- Closes the space between the two right wheels of a tracked pool robot, inside the track loop, against pebbles and fingers.
- Measure x outward from the robot's middle plane, y toward the tail from midway between the axles, z up from the floor.
- Wheels: front rim radius 47 mm at y -127.5, z 53; rear 52 mm at y 127.5, z 58. Their faces stand at x 146.
- Track: x 105 to 145. Its inner face runs at z 6 below, and above from z 100 in front to 110 at the rear. Lugs inside it pass at x 122 to 128.
- Chassis: two bosses with 2.8 mm pilot holes, 15 mm deep, end at x 115, at y -56, z 58 and y 56, z 60.
- Wheels and track must turn freely, and pool walls should meet the wheels first.
- Sun, chlorinated water. 30,000 a year.

This is a shallow shell moulded in ASA, with a 2 mm wall. Its outline follows the track's inside and both wheel rims at about 1 mm, close enough to shut out pebbles.

The skirt starts at x 131, outside the passing lugs. The face lies at x 143 and rises to 145 beside the wheels. Both stay behind the wheel faces at 146, so a pool wall touches the wheels and not the cover.

The bosses end 28 mm behind the face. Two deep wells reach back to them, each with a 2.5 mm floor under the screw's head. A 3.5 x 16 screw then has 13.5 mm in the boss, and its head is out of the way. The wells are drafted and open outward, so the cavity forms them without slides. Inside corners are rounded by 1 mm. A curved groove about 1 mm deep crosses the face. The gate sits on the lower edge.

The model, in build123d:

```python
"""Right side cover. Here x points to the robot's left, so the cover lies at negative x."""

import math
from functools import cache
from build123d import *

WALL = 2.5  # floor of the wells, under the screws' heads
DRAFT = 1
FINE_DRAFT = 0.6  # on ribs, bores and deep walls
CLEAR = 3.9
AXLE_Y = 127.5
FRONT_Z = 53
REAR_Z = 58
TRACK_T = 6
TRACK_STRETCH = 2.3  # each end is moulded this much short of its wheel: fitted, it is stretched 1.1 per cent, to about 40 N
COVER_X = (131, 143, 145)  # edge of the rim, field, lips at the wheels
COVER_SCREWS = [(-56, 58), (56, 60)]
COVER_BOSS_X = 115
COVER_WELL = 8
COVER_WALL = 2
SMILE = (54, 40, 32)  # half length, z of its ends and its middle


def polygon(points):
    """A polygon; a third number rounds that corner."""
    with BuildSketch() as outline:
        with BuildLine():
            Polyline(*((x, y) for x, y, *_ in points), close=True)
        make_face()
        for x, y, *radius in points:
            if any(radius):
                fillet(outline.vertices().sort_by_distance((x, y))[0], *radius)
    return outline.sketch


def prism(plane, points, start, end):
    """A polygon drawn on a plane, and extruded from one offset to another."""
    with BuildPart() as body:
        extrude(plane.offset(start) * polygon(points), amount=end - start, dir=plane.z_dir)
    return body.part


def slab(x, y, z):
    """A box between two values on each axis."""
    return prism(Plane.XY, [(x[0], y[0]), (x[1], y[0]), (x[1], y[1]), (x[0], y[1])], *z)


def turned(points, at=Plane.XY):
    """An outline of radius and height, revolved about the plane's normal."""
    with BuildPart() as body:
        revolve(Plane(at.origin, at.x_dir, -at.y_dir) * polygon(points), Axis(at.origin, at.z_dir))
    return body.part


def lean(height, degrees=DRAFT):
    return height * math.tan(math.radians(degrees))


def post(at, way, diameter, length, draft=DRAFT):
    """A round boss or hole that narrows by its draft from a point along a direction."""
    return turned([(0, 0), (diameter / 2, 0), (diameter / 2 - lean(length, draft), length), (0, length)], Plane(at, z_dir=way))


def ridges(body, least=30, way=1):
    """The outside corners of a solid that turn by more than this angle, or with way -1 its inside corners."""
    sides = {}
    for face in body.faces():
        for edge in face.edges():
            sides.setdefault(edge, []).append(face.normal_at(edge @ 0.5))
    return ShapeList(edge for edge, (a, *b) in sides.items() if b and way * a.cross(b[0]).dot(edge % 0.5) > 0 and a.get_angle(b[0]) > least)


LEFT = (1, 0, 0)


def polar(radius, degrees):
    return radius * math.cos(math.radians(degrees)), radius * math.sin(math.radians(degrees))


def round_the_wheels(depth, half=AXLE_Y - TRACK_STRETCH):
    """The outline of a track in y and z, at a depth under its tread; half is half the distance between its bends."""
    front = lambda a: Vector(-half, FRONT_Z) + polar(FRONT_Z - depth, a)
    rear = lambda a: Vector(half, REAR_Z) + polar(REAR_Z - depth, a)
    top = 90 + 2 * math.degrees(math.atan((REAR_Z - FRONT_Z) / (2 * half)))
    with BuildSketch() as outline:
        with BuildLine():
            Line(front(-90), rear(-90))
            ThreePointArc(rear(-90), rear(0), rear(top))
            Line(rear(top), front(top))
            ThreePointArc(front(top), front(180), front(-90))
        make_face()
    return outline.sketch


def band(rows, *half):
    """A straight loft through such outlines: x, depth."""
    outlines = [Plane.YZ.offset(x) * round_the_wheels(depth, *half) for x, depth in rows]
    with BuildPart() as body:
        loft(outlines, ruled=True)
    return body.part


@cache
def side_cover_body(w):
    """The left cover, w inside its skin."""
    rim, field, lip = COVER_X
    wheels = [(-AXLE_Y, FRONT_Z), (AXLE_Y, REAR_Z)]
    with BuildPart() as body:
        add(band([(rim - w, TRACK_T + 0.9 + w), (lip - w, TRACK_T + 1.2 + w)], AXLE_Y))
        add(slab((120, 150), (-AXLE_Y + 20 + w, AXLE_Y - 22 - w), (0, 120)), mode=Mode.INTERSECT)
        add([post((rim - 4, y, z), LEFT, 2 * (z - TRACK_T + 1 + w), 20, -DRAFT) for y, z in wheels], mode=Mode.SUBTRACT)
        dish = slab((field - w, 150), (-AXLE_Y, AXLE_Y), (0, 120))
        for y, z in wheels:
            r = z - TRACK_T + 4 - w
            dish -= turned([(0, field - w), (r + 10, field - w), (r, lip - w + 0.01), (r, 151), (0, 151)], Plane((0, y, z), z_dir=LEFT))
        add(dish, mode=Mode.SUBTRACT)
        add([post((COVER_BOSS_X + WALL - w * WALL / 2, y, z), LEFT, COVER_WELL - 0.6 + 2 * w, 35, -FINE_DRAFT) for y, z in COVER_SCREWS], mode=Mode.SUBTRACT)
    return body.part


def side_cover():
    half, ends, middle = SMILE
    field = COVER_X[1]
    with BuildPart() as smile:
        for x, top, bottom, reach in ((field + 0.2, ends + 3, middle - 2, half + 2), (field - 1.1, middle + 2, middle + 0.5, half - 10)):
            with BuildSketch(Plane.YZ.offset(x)):
                with BuildLine():
                    tip = ends - (half + 2 - reach) / 4
                    ThreePointArc((-reach, tip), (0, bottom), (reach, tip + 2))
                    ThreePointArc((reach, tip + 2), (0, top), (-reach, tip))
                make_face()
        loft(ruled=True)
    with BuildPart() as hollow:
        add(side_cover_body(COVER_WALL))
        fillet([edge for edge in ridges(hollow.part) if edge.center().X > COVER_X[0]], COVER_WALL / 2)
    with BuildPart() as cover:
        add(side_cover_body(0))
        add([post((COVER_BOSS_X, y, z), LEFT, COVER_WELL + 3.4, 18, -FINE_DRAFT) for y, z in COVER_SCREWS])
        add([hollow.part, smile.part], mode=Mode.SUBTRACT)
        for y, z in COVER_SCREWS:
            add([post((COVER_BOSS_X + WALL, y, z), LEFT, COVER_WELL - 0.6, 35, -FINE_DRAFT), post((COVER_BOSS_X - 1, y, z), LEFT, CLEAR, 6, 0)], mode=Mode.SUBTRACT)
    return cover.part


shape = side_cover()

result = shape.mirror(Plane.YZ)
```
